Installers pull along our braking resistor's cable with up to 100 N; none of this may reach the welds behind. We need the clamp's upper half, which also connects the cable's screen to the metal box.

The cable, 7.4 mm across with its braid folded back over the jacket, lies along 8 mm of a flat steel bridge. Clamped, it should be 6.2 mm high.

Two M3 studs rise 8 mm from the bridge, 10.5 mm to either side of the cable's middle, each with a root flange 4.5 mm across and 1 mm high. Washers, 6 mm across, and nuts go on from above.

A rubber seal on the cable, 10 mm across, begins 4 mm inward of the bridge's middle and should stop against your part. The lid is 10.6 mm above the bridge, the box walls 18.8 mm from the middle. Water can get in. Quantity: 20,000 a year.

The grip should not depend on how hard someone tightens the nuts. The feet therefore seat on the stud flanges, and the arch is 5.2 mm high inside. With the 1 mm flanges that gives 6.2 mm, a squeeze of 16%.

I stamp it from 1.2 mm stainless 304 strip, since it must conduct and water reaches it. The strip is 8 mm wide, as long as the bridge, so only the ends are sheared. Tumbling takes off the burrs that would cut the braid.

The crown has an inside radius of 3.3 mm. The flanks slope at 60°, so the flattened cable has room to spread towards the feet. The seal cannot follow it through the arch and stops against the edge.

The part is 28 mm long, which leaves flat feet for the washers. Holes of 3.5 mm allow for the studs' position.

Whether the jacket slips at 100 N is to be tested.

CAD program (build123d, mm):

```python
"""Saddle; z = 0 is the underside of its feet, 1 mm above the bridge."""

import math
from build123d import *

GRIP_W = 8
GRIP_H = 6.2
SADDLE_T, SADDLE_L, SADDLE_R, SADDLE_SLOPE, SADDLE_HOLE = 1.2, 28, 3.3, 60, 3.5
STUD_FOOT = 1
STUD_PITCH = 21


def folded(corners, t, radii=None):
    """Section of a sheet whose middle runs through the corners; inside radii are one thickness, or as listed."""
    with BuildSketch() as section:
        with BuildLine():
            FilletPolyline(*corners, radius=[r + t / 2 for r in radii] if radii else 1.5 * t)
        trace(line_width=t)
    return section.sketch


def saddle_corners():
    """Corners of the saddle's middle line; its feet seat on the studs' flanges."""
    slope, r, foot = math.radians(SADDLE_SLOPE), SADDLE_R + SADDLE_T / 2, SADDLE_T / 2
    rise = GRIP_H - STUD_FOOT - r + r / math.cos(slope)
    half = rise / math.tan(slope)
    return [(-SADDLE_L / 2, foot), (-half, foot), (0, foot + rise), (half, foot), (SADDLE_L / 2, foot)]


with BuildPart() as saddle:
    with BuildSketch(Plane.YZ):
        add(folded(saddle_corners(), SADDLE_T, (SADDLE_T, SADDLE_R, SADDLE_T)))
    extrude(amount=GRIP_W / 2, both=True)
    with GridLocations(0, STUD_PITCH, 1, 2):
        Hole(SADDLE_HOLE / 2)

result = saddle.part
```
